The base of a swivel machine vise is bolted to a milling table, and the vise turns on top of it. Heights are from the table, radii from the swivel axis.

- Table: two M12 bolts in one 14 mm T-slot, 200 mm apart, with 24 mm washers. Two 14 mm keys reach 4 mm up into the base, on M6 screws 78 mm each side of the axis. The table's front edge is 125 mm from the slot.
- Vise: its flat underside turns at height 33, through a full circle, over the table bolts and their nuts.
- Pivot pin: 20 mm across and 10.5 long below the vise, 16 mm above.
- Two M10 T-bolts at radius 63 travel round with the vise. Their heads, 25 x 18 x 7, bear at height 22 with 20 kN each.
- The angle is read to 1 degree against a line on the vise's rim, radius 79.5. At zero the line stands 17 degrees from the slot.
- Coolant and chips; 5,000 a year.

The T-bolts must travel a full circle when slackened and clamp at any angle, so the base has a circular T-slot with lips 11 mm thick. The slot is 12 mm high for a 7 mm head, so a slackened bolt hangs clear of the floor. Bolts enter through a 26 mm hole from below, and the cutter through a 16.5 mm hole from above.

Grey iron, sand cast, suits this broad, stiff shape. The underside is hollowed 19 mm deep inside the slot to keep the walls even. The foot is 234 mm along the table slot and 196 across, which stays behind the table's edge. Its bolt seats lie at 13 mm, leaving 20 mm under the vise for an M12 washer and nut.

The scale is a steep turned cone that starts at radius 79.5, right under the vise's rim. Its 360 engraved ticks are 1.4 mm apart at the top, with longer ones at 5 and 10 degrees. The pin drops into a stepped bore and rests on its ledge.

The part in FreeCAD (millimetres):

```python
"""Base."""

import FreeCAD as App
import Part
from FreeCAD import Vector
from math import atan, cos, degrees, radians, sin, tan

base_h = 33
foot_end_r, foot_side_r, foot_side_angle, foot_h, foot_draft = 117, 98, 55, 12.5, 4
gutter_out, gutter_in, gutter_z, land_z = 92, 83, 9, 14.5
skirt_r, skirt_foot_r, skirt_z = 88.5, 94, 16.5
scale_top_r, scale_r, scale_z = 79.5, 86, 19.5
tick_l, tick5_l, tick10_l = 5, 6.5, 8  # a tick at each degree
line_w, line_angle = 0.25, 60  # ticks are engraved vees
index_angle = 17  # from the table slot to the scale's zero
slot_w, table_bolt_x = 14, 100  # M12 table bolts, 200 apart
seat_d, seat_z = 25, 13  # for M12 washers
keyway_depth, table_key_x, m6_thread, m6_hole = 4, 78, 9, 12  # table keys for 14 mm T-slots (DIN 650), on M6 screws
hollow_r, hollow_h = 47, 19
track_r, track_w, tee_w, tee_z, tee_h = 63, 12, 20, 10, 12  # 12 mm T-slot, 4 deeper than DIN 650, so that a slackened bolt hangs clear of the floor and its entry
entry_angle, bolt_entry_d, bolt_entry_h, cutter_entry_d = 25, 26, tee_z + 1, 16.5  # the lips still carry a bolt that stands over the cutter's entry
pivot_d = 20
pivot_depth = 11
spigot_d = 16
scale_slope = degrees(atan((base_h - scale_z) / (scale_r - scale_top_r)))
line_depth = line_w / 2 / tan(radians(line_angle / 2))
z_axis = Vector(0, 0, 1)


def turned(profile):
    """A solid of revolution about Z, from the (r, z) corners of its section."""
    points = [Vector(r, 0, z) for r, z in profile]
    return Part.Face(Part.makePolygon(points + points[:1])).revolve(Vector(), z_axis, 360)


def top_edges(shape):
    """The edges of the highest face."""
    return max(shape.Faces, key=lambda f: f.CenterOfMass.z).Edges


def drilled(d, depth):
    """A blind hole down from the origin, with the drill's point."""
    return turned([(0, 0), (0, -depth - 0.3 * d), (d / 2, -depth), (d / 2, 0)])


def engraved(start, end):
    """A vee along X, in a face that lies on z = 0."""
    vee = Part.makePolygon([
        Vector(start, 0, -line_depth),
        Vector(start, line_w, line_depth),
        Vector(start, -line_w, line_depth),
        Vector(start, 0, -line_depth),
    ])
    return Part.Face(vee).extrude(Vector(end - start, 0, 0))


def tick(k):
    """The place and the length of the tick at k degrees; its X axis runs down the scale."""
    turn = App.Placement(Vector(), App.Rotation(z_axis, index_angle + k))
    place = turn * App.Placement(Vector(scale_top_r, 0, base_h), App.Rotation(Vector(0, 1, 0), scale_slope))
    return place, tick_l if k % 5 else tick5_l if k % 10 else tick10_l


def lens(r, z):
    """The foot's plan: two arcs of radius r, and tangents that meet on the X axis."""
    a = radians(foot_side_angle)
    x, y, tip = r * cos(a), r * sin(a), r / cos(a)
    right, left = Vector(tip, 0, z), Vector(-tip, 0, z)
    curves = [
        Part.LineSegment(right, Vector(x, y, z)),
        Part.Arc(Vector(x, y, z), Vector(0, r, z), Vector(-x, y, z)),
        Part.LineSegment(Vector(-x, y, z), left),
        Part.LineSegment(left, Vector(-x, -y, z)),
        Part.Arc(Vector(-x, -y, z), Vector(0, -r, z), Vector(x, -y, z)),
        Part.LineSegment(Vector(x, -y, z), right),
    ]
    return Part.Wire([c.toShape() for c in curves])


def drafted_lens(r, z, h, draft):
    """A lens of height h that narrows upwards by the draft angle."""
    return Part.makeLoft([lens(r, z), lens(r - h * tan(radians(draft)), z + h)], True, True)


def base_foot():
    """The part of the base that stays as cast."""
    end_cone = Part.makeCone(foot_end_r, foot_end_r - base_h * tan(radians(foot_draft)), base_h)
    skirt = Part.makeCone(skirt_foot_r, skirt_r, skirt_z - gutter_z, Vector(0, 0, gutter_z))
    foot = drafted_lens(foot_side_r, 0, foot_h, foot_draft)
    foot = foot.makeFillet(1.5, top_edges(foot))
    foot = foot.cut(drafted_lens(gutter_out, gutter_z, foot_h, -20))
    foot = foot.fuse(drafted_lens(gutter_in, gutter_z, land_z - gutter_z, 20)).removeSplitter()
    foot = foot.makeFillet(1.5, top_edges(foot))
    foot = foot.makeFillet(2, [e for e in foot.Edges if abs(e.CenterOfMass.z - gutter_z) < 0.1])
    return foot.common(end_cone).fuse(skirt)


def base_hollow():
    cone = Part.makeCone(hollow_r, hollow_r - 2, hollow_h)
    return cone.makeFillet(5, top_edges(cone))


head = turned([(0, skirt_z), (scale_r, skirt_z), (scale_r, scale_z), (scale_top_r, base_h), (0, base_h)])
base = base_foot().fuse(head).removeSplitter()
base = base.cut(base_hollow())
base = base.cut(Part.makeCylinder(spigot_d / 2, base_h))
base = base.cut(Part.makeCylinder(pivot_d / 2, pivot_depth, Vector(0, 0, base_h - pivot_depth)))

# Circular T-slot, with a way in for the bolts from below and for the cutter from above
track = turned([
    (track_r - tee_w / 2, tee_z),
    (track_r + tee_w / 2, tee_z),
    (track_r + tee_w / 2, tee_z + tee_h),
    (track_r + track_w / 2, tee_z + tee_h),
    (track_r + track_w / 2, base_h),
    (track_r - track_w / 2, base_h),
    (track_r - track_w / 2, tee_z + tee_h),
    (track_r - tee_w / 2, tee_z + tee_h),
])
entry = Vector(track_r * cos(radians(entry_angle)), track_r * sin(radians(entry_angle)), 0)
base = base.cut(track)
base = base.cut(Part.makeCylinder(bolt_entry_d / 2, bolt_entry_h, entry))
base = base.cut(Part.makeCylinder(cutter_entry_d / 2, base_h, entry))

# Bolt slots and keyway
slot_end = Part.Arc(
    Vector(table_bolt_x, slot_w / 2, 0),
    Vector(table_bolt_x - slot_w / 2, 0, 0),
    Vector(table_bolt_x, -slot_w / 2, 0),
).toShape()
slot_sides = Part.makePolygon([
    Vector(table_bolt_x, -slot_w / 2, 0),
    Vector(foot_end_r + slot_w, -slot_w / 2, 0),
    Vector(foot_end_r + slot_w, slot_w / 2, 0),
    Vector(table_bolt_x, slot_w / 2, 0),
])
slot = Part.Face(Part.Wire([slot_end] + slot_sides.Edges)).extrude(Vector(0, 0, skirt_z))
slots = [slot, slot.rotated(Vector(), z_axis, 180)]
keyway = Part.makeBox(2 * foot_end_r, slot_w, keyway_depth, Vector(-foot_end_r, -slot_w / 2, 0))
seats = [Part.makeCylinder(seat_d / 2, base_h, Vector(x, 0, seat_z)) for x in (table_bolt_x, -table_bolt_x)]
base = base.cut(slots).cut(keyway).cut(seats)

key_hole = (
    drilled(5, m6_hole)
    .fuse(Part.makeCylinder(3, m6_thread, Vector(), Vector(0, 0, -1)))
    .rotated(Vector(), Vector(1, 0, 0), 180)
)
for x in (table_key_x, -table_key_x):
    base = base.cut(key_hole.translated(Vector(x, 0, keyway_depth)))
base = base.removeSplitter()

# Ticks of the degree scale
ticks = []
for place, length in map(tick, range(360)):
    vee = engraved(-1, length)
    vee.Placement = place
    ticks.append(vee)
base = base.cut(ticks)

result = base
Part.show(result)
```
